Grippers bolt to a robot's vertical shaft through this part, which carries 5 kg, an upward push of 98 N and 9.6 N m of peak torque, and must go back at the same angle after removal. The shaft's lower end is 20 h7 with a 14 mm bore and has a flat, 10 mm long and 0.8 deep, centred 23 mm above its tip; another collar begins 29 mm above the tip. Tools follow ISO 9409-1-50-4-M6: four M6 screws and a 6 mm dowel on a 50 mm circle, centred in a 31.5 H7 recess. The yearly quantity is 400.

Torque is the hard case. A split clamp with one M5 screw at about 6 kN holds at least 2 × 0.12 × 6 kN × 10 mm = 14 N m, against 9.6. An M5 set screw on the shaft's flat fixes the angle and backs up the clamp.

Steel C45 gives sound M6 threads in a thin disc. The part is turned, so bore and recess share an axis, then slit, drilled and nickel-plated. The disc is 70 mm across and 6.5 thick, which gives each tool screw one diameter of thread.

The shaft's tip sits on a 2.8 mm web above the 4.2 mm deep recess, so the 98 N push goes straight into the shaft and not through the clamp. The clamp band is the top 11.5 mm of a 41 mm hub. A cross cut through half of the hub frees it, and a 28.5 mm neck joins hub and disc. The hub ends 28.5 mm above the tip, which leaves a gap of 0.5 mm under the other collar. A hub of the full 29 mm would leave none, and if it were slightly long or the collar slightly low, the tip would be kept off the web.

The part in FreeCAD (millimetres):

```python
"""Tool flange. Heights are from the floor under the robot: the tool's face is at 187, the shaft's tip at 194."""

import math
import FreeCAD as App
import Part
from FreeCAD import Vector

CLEAR = {2.5: 2.9, 3: 3.4, 4: 4.5, 5: 5.5, 6: 6.6, 8: 9}
LEAD_IN = 0.5
DOWEL_TIGHT = 0.01
ABOVE = Vector(0, 0, 1)
FORE = Vector(1, 0, 0)
LEFT = Vector(0, 1, 0)


def ring_of(diameter, count, start=0, at=(0, 0)):
    """Points on a bolt circle."""
    turns = [math.radians(start + 360 * k / count) for k in range(count)]
    return [(at[0] + diameter / 2 * math.cos(t), at[1] + diameter / 2 * math.sin(t)) for t in turns]


def polar(radius, angle, at=(0, 0)):
    return ring_of(2 * radius, 1, angle, at)[0]


def level(points, z):
    return [(x, y, z) for x, y in points]


def section(points):
    """Half the section of a round piece, from (radius, height) corners."""
    corners = [Vector(r, 0, z) for r, z in points]
    return Part.Face(Part.makePolygon(corners + corners[:1]))


def drill(piece, at, along, d, depth):
    """Cuts a row of holes from the piece."""
    for point in at:
        piece = piece.cut(Part.makeCylinder(d / 2, depth, Vector(*point), along))
    return piece.removeSplitter()


SHAFT_D, SHAFT_BORE, SHAFT_Z = 20, 14, (194, 633)  # 20 h7 tool end
COLLAR_D, SLIT, CLAMP_X, CLAMP_SEAT, CLAMP_HEAD, CLAMP_HIGH = 41, 1.5, 14, 5, 9, 12
LOW_COLLAR_Z = 223
COLLAR_GAP = 0.5  # between the hub and the other collar, so that the shaft's tip reaches the web
TOOL_Z = 187
TOOL_D = 70
TOOL_T = 6.5
TOOL_NECK = 28.5
TOOL_ROOT = 1.5
TOOL_HUB_Z = 207
TOOL_CIRCLE, TOOL_DOWEL, TOOL_RECESS = 50, 6, (31.5, 4.2)  # bolt circle, dowel and H7 centring recess of ISO 9409-1-50-4-M6
CLAMP_BORE = (SHAFT_D + 0.02) / 2


def clamp_holes(piece, z):
    far = COLLAR_D / 2
    # head of the clamp screw
    piece = drill(piece, [(CLAMP_X, -far, z)], LEFT, CLAMP_HEAD, far - CLAMP_SEAT)
    # clamp screw
    piece = drill(piece, [(CLAMP_X, -CLAMP_SEAT, z)], LEFT, 5, CLAMP_SEAT + far - 3)
    # its shank
    return drill(piece, [(CLAMP_X, -CLAMP_SEAT, z)], LEFT, CLEAR[5], CLAMP_SEAT)


FLAT_Z = LOW_COLLAR_Z - CLAMP_HIGH / 2


def slit_clamp(piece, top, across):
    """Slits the piece over the 12 mm below top. across: the width of a cut through half of the piece, which frees that band."""
    high = CLAMP_HIGH + across / 2
    piece = piece.cut(Part.makeBox(COLLAR_D, SLIT, high, Vector(0, -SLIT / 2, top - high)))
    piece = piece.cut(Part.makeBox(COLLAR_D, 2 * COLLAR_D, across, Vector(0, -COLLAR_D, top - CLAMP_HIGH - across)))
    z = top - CLAMP_HIGH / 2
    piece = clamp_holes(piece, z)
    # the head's seat opens sideways, and leaves no feather edge
    seat = Part.makeBox(COLLAR_D, COLLAR_D, CLAMP_HEAD, Vector(CLAMP_X, -CLAMP_SEAT - COLLAR_D, z - CLAMP_HEAD / 2))
    return piece.cut(seat).removeSplitter()


def tool_flange_section():
    r, neck, top, disc, recess, floor = COLLAR_D / 2, TOOL_NECK / 2, LOW_COLLAR_Z - COLLAR_GAP, TOOL_Z + TOOL_T, TOOL_RECESS[0] / 2 + 0.005, TOOL_Z + TOOL_RECESS[1]
    inside = [(CLAMP_BORE + LEAD_IN, top), (CLAMP_BORE, top - LEAD_IN), (CLAMP_BORE, SHAFT_Z[0]), (SHAFT_BORE / 2, SHAFT_Z[0]), (SHAFT_BORE / 2, floor),
              (recess, floor), (recess, TOOL_Z + 0.3), (recess + 0.3, TOOL_Z)]
    outside = [(r - LEAD_IN, top), (r, top - LEAD_IN), (r, TOOL_HUB_Z), (neck, TOOL_HUB_Z), (neck, disc + TOOL_ROOT), (neck + TOOL_ROOT, disc),
               (TOOL_D / 2 - LEAD_IN, disc), (TOOL_D / 2, disc - LEAD_IN), (TOOL_D / 2, TOOL_Z + LEAD_IN), (TOOL_D / 2 - LEAD_IN, TOOL_Z)]
    return inside, outside


TOOL_DOWEL_AT = polar(TOOL_CIRCLE / 2, -90)

inside, outside = tool_flange_section()
flange = section(inside + outside[::-1]).revolve(Vector(0, 0, 0), Vector(0, 0, 1), 360)
flange = slit_clamp(flange, LOW_COLLAR_Z, SLIT)
# tool screws
flange = drill(flange, level(ring_of(TOOL_CIRCLE, 4, 45), TOOL_Z), ABOVE, 6, TOOL_T)
# dowel
flange = drill(flange, level([TOOL_DOWEL_AT], TOOL_Z), ABOVE, TOOL_DOWEL - DOWEL_TIGHT, TOOL_T)
# set screw on the shaft's flat
flange = drill(flange, [(-COLLAR_D / 2, 0, FLAT_Z)], FORE, 5, COLLAR_D / 2 - CLAMP_BORE + 0.5)

result = flange
Part.show(result)
```
